This is the fixed one of two equal ball-shaped gears that roll on each other in any direction, so that a small dish tilts twice as far as the carrier between them. From the gear's centre, its mate's centre is 64 mm away and swings 22° to any side; the mate has ring-shaped teeth of module 4, 16 to the full circle, 20° pressure angle, 3.6 mm addendum, with a gap on its pole. Behind, a fixed hub ends 8.7 mm ahead of the centre and has a 16 mm bore, chamfered 0.5 mm at its mouth and reaching 16 mm behind the centre, where a spring pushes forward with 180 N; the gear must slide 0.3 mm there, stay within 37 mm of the centre all round, and take 600 N on its teeth, greased, indoors, in a shop without a gear-cutting machine, two a year.

The mate has a gap on its pole, so this gear has a tooth there, a round peg. Around it lie three ring gaps at 11.25°, 33.75° and 56.25° from the pole, which cover the 22° swing. The whole gear is a body of revolution: it is turned, and a ball cutter finishes the gaps. Their roots are full rounds of about 2.5 mm radius, which suits the cutter. It needs no key, because turning about its own axis changes nothing.

Ring teeth touch at points, so contact pressure governs. 16MnCr5 is case-hardened 0.7 mm deep to 60 HRC, polished and blackened. The tips reach 35.6 mm from the centre, inside the 37 mm allowed, and are broken by 0.3 mm.

The stem is 24 mm long in its 16 mm bore, with 0.02 mm of play, and is ground for that fit. The back face stands at 9 mm, which leaves the 0.3 mm of travel before it meets the hub.

The part in FreeCAD (millimetres):

```python
"""Peg gear."""

import math
import FreeCAD as App
import Part
from FreeCAD import Vector

EDGE = 0.5  # lead-ins and broken edges
SLIP = 0.02  # a pilot or spigot under its bore
MODULE, TEETH, PRESSURE_ANGLE = 4, 16, 20
ADDENDUM, TIP_BREAK = 0.9 * MODULE, 0.3
BACKLASH = 0.02  # as cut; the mesh spring closes it, and the teeth run in EP grease
PITCH_R = MODULE * TEETH / 2
TIP_R, BASE_CIRCLE_R = PITCH_R + ADDENDUM, PITCH_R * math.cos(math.radians(PRESSURE_ANGLE))
RING_STEP = 360 / TEETH
PEG_GAPS = [(k + 0.5) * RING_STEP for k in range(3)]
HUB_D = 62
HUB_FRONT = 9
GEAR_FILLET = 0.5
STEM_D = 16
STEM_END = -15


def inside_corner(piece, z):
    """The edge in which a shoulder at that height meets its shaft."""
    circles = [e for e in piece.Edges if abs(e.Vertexes[0].Z - z) < 0.1 and isinstance(e.Curve, Part.Circle)]
    return min(circles, key=lambda e: e.Curve.Radius)


def polar_point(radius, angle):
    return Vector(radius * math.cos(math.radians(angle)), 0, radius * math.sin(math.radians(angle)))


def gap_half_angle(radius):
    """Half the width of a tooth gap, in degrees, at that distance from the gear's centre."""
    involute = lambda angle: math.tan(angle) - angle
    roll = involute(math.acos(min(BASE_CIRCLE_R / radius, 1))) - involute(math.radians(PRESSURE_ANGLE))
    return RING_STEP / 4 + math.degrees(BACKLASH / 4 / PITCH_R + roll + max(radius - TIP_R + TIP_BREAK, 0) / radius)


def from_pole(radius, angle):
    return polar_point(radius, 90 - angle)


ROOT_R = BASE_CIRCLE_R * (1 - math.tan(math.radians(gap_half_angle(BASE_CIRCLE_R))))


def tooth_gap(angle):
    """The section of the gap at that angle from the pole: two involute flanks with broken tips, and a full-round root."""
    radii = [BASE_CIRCLE_R + (TIP_R - TIP_BREAK - BASE_CIRCLE_R) * (k / 8) ** 2 for k in range(9)]
    flank = lambda radius, side: from_pole(radius, angle + side * gap_half_angle(radius))
    flanks = []
    for side in (-1, 1):
        curve = Part.BSplineCurve()
        curve.interpolate([flank(r, side) for r in radii])
        flanks.append(curve.toShape())
    inner, outer = flanks
    root = Part.Arc(flank(radii[0], -1), from_pole(ROOT_R, angle), flank(radii[0], 1)).toShape()
    mouth = Part.makePolygon([
        flank(radii[-1], -1),
        flank(TIP_R + TIP_BREAK, -1),
        from_pole(TIP_R + 1, angle),
        flank(TIP_R + TIP_BREAK, 1),
        flank(radii[-1], 1),
    ])
    return Part.Face(Part.Wire([inner, *mouth.Edges, outer, root]))


def gear_rim(gaps):
    """Where the last ring ends on the tip sphere."""
    return from_pole(TIP_R, gaps[-1] + RING_STEP - gap_half_angle(TIP_R))


def gear_section(gaps, back, toothed):
    """Half the section of a gear: the tip sphere out to the last ring, and the corners behind it."""
    pole, rim = Vector(0, 0, TIP_R), gear_rim(gaps)
    middle = (pole + rim).normalize() * TIP_R
    tip = Part.Arc(pole, middle, rim).toShape()
    outline = Part.makePolygon([rim, *[Vector(x, 0, z) for x, z in back], pole])
    half = Part.Face(Part.Wire([tip, *outline.Edges]))
    for angle in gaps if toothed else ():
        half = half.cut(tooth_gap(angle)).Faces[0]
    return half


toothed = True

stem = (STEM_D - SLIP) / 2
section = gear_section(PEG_GAPS, [(HUB_D / 2, HUB_FRONT), (stem, HUB_FRONT), (stem, STEM_END + EDGE), (stem - EDGE, STEM_END), (0, STEM_END)], toothed)
gear = section.revolve(Vector(0, 0, 0), Vector(0, 0, 1), 360)
gear = gear.makeFillet(GEAR_FILLET, [inside_corner(gear, HUB_FRONT)])

result = gear
Part.show(result)
```
